Low on each long side, a driverless vehicle has a removable cover. On one side the battery slides out behind it. Heights are from the floor, lengths from the middle of the side.

- Two skirt rails lie behind it, from 20 to 51 and from 109 to 140 high. The lowest 13 mm of the lower one and the highest 13 mm of the upper one are flush with the vehicle's face. On the battery's side the upper rail is interrupted between ±172.
- The rails offer M4 threads at ±188, 27 and 133 high.
- Fixed skirt panels, also flush with the face, begin at ±200. They must stay in place when the cover comes off.
- A safety scanner looks out above 155.
- Floor contacts 16 high pass underneath.
- It takes knocks from shoes and trolleys, and is wiped down.
- 24 a year; both sides should use the same piece.

This is a cover that one person takes off with a hex key, so it stays a flat sheet: 2 mm 5052 aluminium, laser-cut and powder coated, with no folds and no tool.

It lies on the outside of the face. That lets it overlap the fixed panels by 3.4 mm at each end, hide the joint, and come away without touching them. This gives a length of 407.4 mm.

It spans from 20.3 to 151.7 high. The lower edge clears the floor contacts by 4.3, and the upper one stays below the scanner's view.

Four 4.5 mm holes match the rails' threads. They lie 16 mm outside the gap in the upper rail, so the same piece fits both sides.

The model, in FreeCAD:

```python
"""Side skirt flap. x runs along the side from its middle, y up from the floor, z outward.

Its back, at z = -2, lies on the vehicle's face.
"""

import FreeCAD as App
import Part
from FreeCAD import Vector

CLEAR = {3: 3.4, 4: 4.5, 5: 5.5, 6: 6.6, 8: 9, 12: 13.5}
SKIRT_Z = (20, 140)
SKIRT_FLAP_TOP = 152
PANEL_T = 2
GAP = 0.3
SIDE = {"flap": 200}


def both(*values):
    return sorted({s * v for v in values for s in (-1, 1)})


def grid(xs, ys):
    return [(x, y) for x in xs for y in ys]


def pierce(shape, spots, d):
    holes = [Part.makeCylinder(d / 2, PANEL_T + 2, Vector(x, y, -PANEL_T - 1)) for x, y in spots]
    return shape.cut(holes)


def blank(us, zs):
    box = Part.makeBox(
        us[1] - us[0] - 2 * GAP,
        zs[1] - zs[0] - 2 * GAP,
        PANEL_T,
        Vector(us[0] + GAP, zs[0] + GAP, -PANEL_T),
    )
    corners = [e for e in box.Edges if e.BoundBox.ZLength > PANEL_T / 2]
    return box.makeFillet(1, corners)


def flap_screws(kind):
    return grid(both(kind["flap"] - 12), (SKIRT_Z[0] + 7, SKIRT_Z[1] - 7))


us = both(SIDE["flap"] + 4)
zs = (SKIRT_Z[0], SKIRT_FLAP_TOP)
screws = flap_screws(SIDE)

panel = pierce(blank(us, zs), screws, CLEAR[4])

result = panel
Part.show(result)
```
